Four small motors in a robot vacuum, two for the wheels and two for the side brushes, each need the same first gear on a 2 mm steel shaft, which is knurled to 2.04 mm where the gear sits. It drives a moulded acetal gear 4 mm wide, of module 0.5 and 20° pressure angle with a profile shift of -0.35: 44 teeth at 14 mm between centres, or 60 teeth at 18 mm. Its teeth lie 2.6 to 6.6 mm from the motor's face; the gearcase's floor lies between, up to 2 mm from that face, with a 6.5 mm hole round the shaft. The wheel drive is the worst case, at about 4,700 rpm with peaks of 0.01 N m; 400,000 are needed a year.

Both centre distances give the same answer: 2 × 14 / 0.5 - 44 and 2 × 18 / 0.5 - 60 are both 12 teeth. A 12-tooth gear cut plainly at 20° would be undercut at the root. A shift of +0.35 avoids that, and it matches the -0.35 of the mating gears, so the centres stay put.

The teeth are hobbed in free-cutting brass. A plastic gear this small would creep and loosen on the shaft, while brass keeps its grip on the knurl. The bore is 2.0 mm, and 1.55 mm of metal remains between it and the tooth roots.

At 0.01 N m the tooth force is only 0.01 / 0.003 = 3.3 N. Length is therefore set by the mesh: 4.5 mm covers the 4 mm gear with only 0.5 mm to spare, so pressing depth matters. The pinion is pressed against a stop to 2.4 mm from the motor's face, within 0.2 mm, which leaves 0.2 mm over at the gear's near end and 0.3 mm at its far end. Pressed 0.4 mm too deep, its teeth, 7.35 mm across the tips, would rub on the gearcase's floor.

CAD program (FreeCAD, mm):

```python
"""Pinion."""

import math
import FreeCAD as App
import Part
from FreeCAD import Vector

SIDES = (1, -1)  # the two flanks of a tooth
PINION, SHIFT, BACKLASH = 12, 0.35, 0.06
PINION_L = 4.5
M1 = 0.5
SHAFT_D = 2


def polar(r, bearing):
    return Vector(r * math.cos(math.radians(bearing)), r * math.sin(math.radians(bearing)), 0)


def line(start, end):
    return Part.LineSegment(start, end).toShape()


def teeth(module, count, shift):
    """Involute gear of 20 degrees. Pinions have a tooth on +x, wheels a gap."""
    pitch, pressure = module * count / 2, math.radians(20)
    base, root, tip = pitch * math.cos(pressure), pitch + module * (shift - 1.25), pitch + module * (shift + 1)
    involute = lambda a: math.tan(a) - a
    half = lambda r: math.degrees((module * (math.pi / 2 + 2 * shift * math.tan(pressure)) - BACKLASH) / (2 * pitch) + involute(pressure) - involute(math.acos(min(base / r, 1))))
    foot = base if base > root + 0.15 * module else root
    flank, edges, step = (foot, (foot + tip) / 2, tip), [], 360 / count
    for k in range(count):
        mid = step * (k + (shift < 0) / 2)
        left, right = [[polar(r, mid + s * half(r)) for r in flank] for s in SIDES]
        if foot > root:
            edges.append(line(polar(root, mid - half(root)), right[0]))
        edges.append(Part.Arc(right[0], right[1], right[2]).toShape())
        edges.append(line(right[2], left[2]))
        edges.append(Part.Arc(left[2], left[1], left[0]).toShape())
        if foot > root:
            edges.append(line(left[0], polar(root, mid + half(root))))
        edges.append(line(polar(root, mid + half(root)), polar(root, mid + step - half(root))))
    return Part.Face(Part.Wire(edges))


bore = SHAFT_D

pinion = teeth(M1, PINION, SHIFT).extrude(Vector(0, 0, PINION_L))
pinion = pinion.cut(Part.makeCylinder(bore / 2, PINION_L))

result = pinion
Part.show(result)
```
